A saddle column rocks 12° each way on a shaft; this part carries shaft and centring springs. Datum: shaft axis, y rearward from the wheel axle, x to the rider's left.
- Bearings 15 × 28 × 7 at y −77 to −70 and 20 × 42 × 12 at y 31 to 43, loaded with 0.8 and 4.4 kN.
- An arm, 11 mm thick and 22 wide, hangs 45.5 down at y 60.5 and meets the springs' line 38 down. Each side: a 2.5 mm seat, then a spring 32 across, 37 long. At rest both seats press on this part, not the arm; at lock a spring pushes 3.5 kN. An 8 × 100 dowel guides the seats.
- Column wings, 26 long at y 13, must stop at 12° under 135 N m.
- Chassis top 31 below, with walls under it at x ±53; M6 threads at x ±38, y −68 and 31; window 102 × 40 at y 60.5, its mouth bevelled 1.3 mm. Battery 64 below.
- Sensor board 18 below, M3 at x ±17, y 82; its lead goes down through a grommet in an 8 mm hole at y 94.5.

Rain runs in from above, through the deck, whose underside lies 17.5 below and presses a foam gasket on this part's edge. It must leave by a 6 mm pipe, which runs rearward through the chassis at x −20, 50.7 below. 20,000 yearly.

Bearings, springs and stops load each other, so one stiff piece should close those forces: a die casting in A380, with bores, pin holes and threads machined.

Two pedestals carry the bearings in bores of 27.98 and 41.98 mm, each against a shoulder. Behind the rear one a box, 33 mm wide, hangs through the chassis' window and holds the springs, 7 mm above the battery. Its end walls take their thrust. Ribs in its middle take each preload. Their faces lean 1.4°, so the seats bear on them low down, 10 mm below the springs' line. Ribs only as thick as the arm there would let the seats tip on to it. These are 0.4 mm thicker, 11.4 mm; the seats clear the arm even when tipped, and the column has less than 0.3° of slack each way. Ramps at the box's ends let the springs be pressed in from above.

The dowel slips through one end wall (8.03 mm) and is pressed into the other (7.97 mm).

A ledge 116 mm wide spreads the load of rear bearing and box over the chassis, and a cove rounds the box's root. Lugs beside the shaft meet the wings at 12°. A raised wall makes the whole a tub, which drains through the box's rear wall. With the pipe 50.7 mm below the shaft, its bore starts 1 mm above the lowest floor that the springs need, and a flat floor there would keep some 3 ml of water under them. So the floor is 1 mm higher, level with the pipe's bore, except in a gutter 13 mm wide into which the springs reach. Some 1 ml still stays in the gutter. To drain that too, the pipe and its holes here and in the chassis would have to lie 1 mm lower than the brief has them, over a flat floor; that choice is the lead engineer's.

The model, in build123d:

```python
"""Steering housing. z is up from the ground, with the shaft's axis at STEER_Z; y is to the rear of the wheel axle, x to the rider's left."""

import math
from build123d import *

STOCK = 0.5  # left on die castings where they are machined
LEAD = 0.5  # chamfer at the mouth of a fitted bore
STEER_Z = 199
WING_Y, WING_SIZE, LUG_X = 13, (26, 11, 26), 22.5  # the steering's stops; the wing's length, thickness and reach
RING_PRESS = 0.02  # bearing seats in light alloy are N7
PLATE_TOP = 168
FRONT_BEARING, FRONT_BEARING_Y = (15, 28, 7), -77  # 6902
REAR_BEARING, REAR_BEARING_Y = (20, 42, 12), 31  # 6004
BASE_TOP = 172
BASE_SCREWS = [(x, y) for x in (-38, 38) for y in (-68, 31)]
TUB_HALF, TUB_Y, TUB_CORNER, TUB_RIM, TUB_WALL = 50.2, (-100, 115), 12, 175.7, 4.4  # the housing is a tub that catches the rain from above
DRAIN_D = 6
DRAIN_X = -20
DRAIN_Z = (148.3, 92)
BOX_W, BOX_HALF, BOX_FLOOR, BOX_LEAN, BOX_RAMP = 33, 45, 144.8, 1.4, (2, 4)  # the springs are pressed in down the ramps
LEDGE, LEDGE_Y, BOX_COVE = (116, 71, 7), 56.5, 1.5  # across, along, corner radius: it sets the rear bearing and the spring box on the chassis' cross walls
BOX_GUTTER = (13, 1)  # width, depth: the springs reach down into it, and the floor beside it is level with the drain pipe's bore
BOX_HAUNCH, BOX_HAUNCH_AT = (14, 12, 3), (44, 43)  # on the tub's floor, at the box's front corners
ARM_Y = 60.5
ARM_REACH = 38
ARM_T = 11
ARM_W = 22
STOP_PIN = (8, 100)
STEER_RANGE = 12
SENSOR_Y, SENSOR_Z, SENSOR_SCREWS, SENSOR_GROMMET = 82, 181, (-17, 17), (3, 8, 11)  # the grommet: bore, hole, flange
SENSOR_PLUG = 6.5
SENSOR_SHIFT = 6  # the board's middle lies so far behind its screws
FRONT_STOP, REAR_STOP = FRONT_BEARING_Y + FRONT_BEARING[2], REAR_BEARING_Y
PEDESTALS = [(FRONT_BEARING_Y, FRONT_STOP + 2.2, FRONT_BEARING[1] / 2 + 3.5), (REAR_STOP - 2, REAR_STOP + REAR_BEARING[2], REAR_BEARING[1] / 2 + 3.6)]  # from y, to y, radius
SPRING_Z = STEER_Z - ARM_REACH
DRAIN_FROM, SENSOR_LEAD_Y = ARM_Y + BOX_W / 2, SENSOR_Y + SENSOR_SHIFT + SENSOR_PLUG
STOP_PIN_ENTRY, STOP_PIN_HOLE = STOP_PIN[0] + 0.03, STOP_PIN[0] - 0.03  # the pin slips through the right wall and is pressed into the left one


def closed(*parts):
    """One wire from edges and points, joined by straight lines."""
    edges, ends = [], []
    for part in parts:
        a, b = (part @ 0, part @ 1) if isinstance(part, Edge) else (Vector(part), Vector(part))
        if ends and (ends[-1] - a).length > 1e-6:
            edges.append(Edge.make_line(ends[-1], a))
        edges += [part] if isinstance(part, Edge) else []
        ends += [a, b]
    return Wire(edges + ([Edge.make_line(ends[-1], ends[0])] if (ends[-1] - ends[0]).length > 1e-6 else []))


def curve(points, **how):
    return Edge.make_spline([Vector(p) for p in points], **how)


def turned(*outline):
    """A body about z from an outline of points (radius, z), and of lists of them for curves."""
    parts = [curve([(r, 0, z) for r, z in p]) if isinstance(p, list) else (p[0], 0, p[1]) for p in outline]
    return Solid.revolve(Face(closed(*parts)), 360, Axis.Z)


def peg(d0, d1, z0, z1):
    """A pin, boss or cored hole with draft."""
    return turned((0, z0), (d0 / 2, z0), (d1 / 2, z1), (0, z1))


def bore(d, z0, z1):
    """A drilled, reamed or bored hole."""
    return peg(d, d, z0, z1)


def seat_bore(d, mouth, floor):
    """A fitted bore with a lead-in at its mouth."""
    out = math.copysign(1, mouth - floor)
    return turned((0, floor), (d / 2, floor), (d / 2, mouth - out * LEAD), (d / 2 + LEAD + 1, mouth + out), (0, mouth + out))


def pad(w, l, z0, z1, lean, r=0.0):
    """A rib or pocket, w by l at z0, whose sides lean in by so many degrees toward z1."""
    def outline(z, less):
        face = Face.make_rect(w - 2 * less, l - 2 * less, Plane.XY.offset(z))
        return (face.fillet_2d(max(r - less, 0.3), face.vertices()) if r else face).outer_wire()
    return Solid.make_loft([outline(z0, 0), outline(z1, abs(z1 - z0) * math.tan(math.radians(lean)))], ruled=True)


PITCH = {3: 0.5, 4: 0.7, 5: 0.8, 6: 1, 8: 1.25, 10: 1.5}
TAP_DRILL = {3: 2.5, 4: 3.3, 5: 4.2, 6: 5, 8: 6.8, 10: 8.5}


def tapped(d, depth):
    """A blind tapped hole that goes down from z = 0, drilled three pitches deeper."""
    r, end = TAP_DRILL[d] / 2, depth + 3 * PITCH[d]
    return turned((0, 0.5), (d / 2, 0.5), (d / 2, -depth), (r, -depth), (r, -end), (0, -end - 0.6 * r))


def facing(point, way):
    """A place whose z points that way."""
    return Location(Plane(point, x_dir=(0, 1, 0) if abs(way[0]) > 0.9 else Vector(0, 0, 1).cross(Vector(way)) if way[0] else (1, 0, 0), z_dir=way))


REAR = (0, 1, 0)
RIGHT = (-1, 0, 0)


def mirrored(places):
    return places + [(-x, y) for x, y in places]


ON_SHAFT = facing((0, 0, STEER_Z), REAR)  # a shape's z becomes y; its y points down


def pedestal_pockets(grow=0.0):
    """Cored from below."""
    front, rear = (sum(row[:2]) / 2 for row in PEDESTALS)
    pockets = [(0, front, 30, 4, 179.5), (0, rear, 46, 8, 173.5), (-18.5, rear, 10.5, 7.6, 180), (18.5, rear, 10.5, 7.6, 180)]
    return [Pos(x, y) * pad(w + 2 * grow, l + 2 * grow, PLATE_TOP - 1, top + grow, 2.5, 1.2) for x, y, w, l, top in pockets]


def bearing_cores(play=0.0):
    """What the two slides leave free in the pedestals."""
    r0, r1 = FRONT_BEARING[1] / 2 + play, REAR_BEARING[1] / 2 + play
    front = turned((0, -140), (r0 + 1.6, -140), (r0 - 0.8, FRONT_STOP - STOCK), (r0 - 2.2, FRONT_STOP - STOCK), (r0 - 2.4, FRONT_STOP + 4), (0, FRONT_STOP + 4))
    rear = turned((0, 140), (r1 + 2.8, 140), (r1 - 0.9, REAR_STOP + STOCK), (r1 - 2.8, REAR_STOP + STOCK), (r1 - 3, REAR_STOP - 4), (0, REAR_STOP - 4))
    return ON_SHAFT * front, ON_SHAFT * rear


def stop_wing(way, more=0.0):
    """It stands out from the column's hub, and lands on a lug of the housing."""
    return facing((0, WING_Y, STEER_Z), way) * pad(WING_SIZE[0] + 2 * more, WING_SIZE[1], 0, WING_SIZE[2] + more, 2)


def stop_lug(s):
    y0, y1 = WING_Y - WING_SIZE[0] / 2 - 2, PEDESTALS[1][0] + 1.5
    landed = stop_wing((s, 0, 0), 15).rotate(Axis((0, 0, STEER_Z), REAR), s * STEER_RANGE)
    return Pos(s * LUG_X, (y0 + y1) / 2) * pad(6.4, y1 - y0, BASE_TOP - 1, STEER_Z - 7, 1.5) - landed


def spring_box(grow=0.0):
    """The room for the springs, or with grow a layer of its walls."""
    more = grow + (TUB_RIM - SPRING_Z) * math.tan(math.radians(BOX_LEAN))
    return Pos(0, ARM_Y) * pad(2 * (BOX_HALF + more), BOX_W + 2 * more, TUB_RIM, BOX_FLOOR - grow, BOX_LEAN, 1 + grow)


def housing_casting():
    middle, length, (ramp_x, ramp_z) = sum(TUB_Y) / 2, TUB_Y[1] - TUB_Y[0], BOX_RAMP
    ribs = [Pos(0, ARM_Y + s * (ARM_W / 2 + 5.5)) * pad(ARM_T + 0.68, 10, BOX_FLOOR - 0.5, TUB_RIM + 1, BOX_LEAN) for s in (-1, 1)]  # 0.4 thicker than the arm where the seats bear
    banks = [Pos(0, ARM_Y + s * (BOX_GUTTER[0] / 2 + 6)) * pad(2 * BOX_HALF + 4, 12, BOX_FLOOR - 0.5, BOX_FLOOR + BOX_GUTTER[1], BOX_LEAN) for s in (-1, 1)]  # the floor beside the gutter
    ramp = Solid.extrude(Face(closed(*[(x, ARM_Y - BOX_W / 2 + 1, z) for x, z in ((BOX_HALF, TUB_RIM - ramp_z), (BOX_HALF + ramp_x, TUB_RIM), (BOX_HALF, TUB_RIM))])), (0, BOX_W - 2, 0))
    with BuildPart() as housing:
        with Locations((0, LEDGE_Y)):
            add(pad(*LEDGE[:2], PLATE_TOP, TUB_RIM, 2, LEDGE[2]))
        with Locations((0, ARM_Y)):
            add(pad(2 * TUB_HALF, BOX_W + 5.8, PLATE_TOP, BOX_FLOOR - 3, 1.2, 4))
        fillet(housing.faces().filter_by(Plane.XY).sort_by(Axis.Z)[1].inner_wires()[0].edges(), BOX_COVE)
        with Locations((0, middle)):
            add(pad(2 * TUB_HALF, length, PLATE_TOP, TUB_RIM, 2, TUB_CORNER))
            add(pad(2 * (TUB_HALF - TUB_WALL), length - 2 * TUB_WALL, TUB_RIM, BASE_TOP, 4, TUB_CORNER - TUB_WALL), mode=Mode.SUBTRACT)
        with Locations(*mirrored([BOX_HAUNCH_AT])):
            add(pad(*BOX_HAUNCH[:2], BASE_TOP, TUB_RIM, 4, BOX_HAUNCH[2]))
        for y0, y1, r in PEDESTALS:
            lean = math.radians(4)
            edge = (r * math.cos(lean), STEER_Z + r * math.sin(lean))
            foot = edge[0] + (edge[1] - BASE_TOP + 1) * math.tan(lean)
            def outline(y, way):
                at = lambda x, z: (x, y + way * 0.02 * (z - STEER_Z), z)
                return closed(at(-foot, BASE_TOP - 1), Edge.make_three_point_arc(at(-edge[0], edge[1]), at(0, STEER_Z + r), at(*edge)), at(foot, BASE_TOP - 1))
            add(Solid.make_loft([outline(y0, 1), outline(y1, -1)], ruled=True))
        add([stop_lug(s) for s in (-1, 1)])
        add([spring_box() - [*ribs, *banks], ramp, ramp.mirror(Plane.YZ)], mode=Mode.SUBTRACT)
        with Locations(*[(x, SENSOR_Y) for x in SENSOR_SCREWS]):
            add(peg(8.2, 7.4, PLATE_TOP + 1, SENSOR_Z))
        with Locations(*BASE_SCREWS):
            add(peg(6.6, 7, PLATE_TOP, BASE_TOP), mode=Mode.SUBTRACT)
        add(Pos(0, SENSOR_LEAD_Y) * peg(SENSOR_GROMMET[1] - 0.3, SENSOR_GROMMET[1], PLATE_TOP, BASE_TOP), mode=Mode.SUBTRACT)
        add([*bearing_cores(), *pedestal_pockets()], mode=Mode.SUBTRACT)
    return housing.part


with BuildPart() as housing:
    add(housing_casting())
    with Locations(ON_SHAFT):
        add([seat_bore(FRONT_BEARING[1] - RING_PRESS, FRONT_BEARING_Y, FRONT_STOP), seat_bore(REAR_BEARING[1] - RING_PRESS, REAR_STOP + REAR_BEARING[2], REAR_STOP)], mode=Mode.SUBTRACT)
    with Locations(facing((0, ARM_Y, SPRING_Z), RIGHT)):
        add([seat_bore(STOP_PIN_ENTRY, TUB_HALF - 0.1, 0), bore(STOP_PIN_HOLE, -TUB_HALF - 1, 0)], mode=Mode.SUBTRACT)
    add(facing((DRAIN_X, DRAIN_FROM, DRAIN_Z[0]), REAR) * bore(DRAIN_D + 0.1, -1, 5), mode=Mode.SUBTRACT)
    add([Pos(x, SENSOR_Y, SENSOR_Z) * tapped(3, 7) for x in SENSOR_SCREWS], mode=Mode.SUBTRACT)

result = housing.part
```
